A 6 kg battery lies in a steel trough under a robot. This part closes the trough behind the battery and keeps it from sliding back.

- The trough is 117 mm wide inside, with a flat floor and upright sides 34 mm high, in 1.52 mm steel. The part is fixed to it for good, before coating.
- Its front face stands 5 mm behind the battery. A foam pad 100 x 24 mm and 6 mm thick fills that gap and is stuck to the face.
- Sensor leads hang in the trough from 21 mm behind the front face.
- Worst load: the robot backs into something at 0.8 m/s and stops within 10 mm, which throws the battery back with about 200 N.
- Wet floors are wiped below it.
- Yearly need: 500.

A flat plate across the trough would have only its edges to weld. I bend it into a shallow pan instead, with a flange on all four sides pointing away from the battery. The lower flange lies on the trough's floor and the two side flanges lie against its walls, so all three can be spot welded. The upper flange stiffens the free edge.

The pan is 117 mm wide to fill the trough and 32 mm high, which gives the 24 mm pad a flat face with room for the bends. It is 16 mm deep, short of the sensor leads.

The sheet is the trough's own 1.52 mm steel, DC01, so both weld alike and are powder coated together. The flanges stop short of the corners, so that the four bends don't run into each other. Three welded sides share the 200 N.

The part in CadQuery (millimetres):

```python
"""Battery stop."""

import math

import cadquery as cq

LIGHT = 1.52
KEEL_HALF = 60
END_H = 32
END_FLANGE = 16


def fold(plane, reach, width, t):
    """An edge flange, bent at one thickness of radius. reach is from the middle of the plate to the bend."""
    s = math.sqrt(0.5)
    return (
        cq.Workplane(plane, origin=(0, 0, END_H / 2))
        .moveTo(reach, 0)
        .threePointArc((reach + 2 * t * s, 2 * t * (1 - s)), (reach + 2 * t, 2 * t))
        .lineTo(reach + 2 * t, END_FLANGE)
        .lineTo(reach + t, END_FLANGE)
        .lineTo(reach + t, 2 * t)
        .threePointArc((reach + t * s, t * (2 - s)), (reach, t))
        .close()
        .extrude(width / 2, both=True)
    )


t, half, high = LIGHT, KEEL_HALF - 3 * LIGHT, END_H / 2 - 2 * LIGHT
result = cq.Workplane("XY", origin=(0, t / 2, END_H / 2)).box(2 * half, t, 2 * high)
for plane, reach, side in (("XY", half, high), ("ZY", high, half)):
    flange = fold(plane, reach, 2 * side - 3, t)
    opposite = flange.rotate((0, 0, END_H / 2), (0, 1, END_H / 2), 180)
    result = result.union(flange).union(opposite)
```
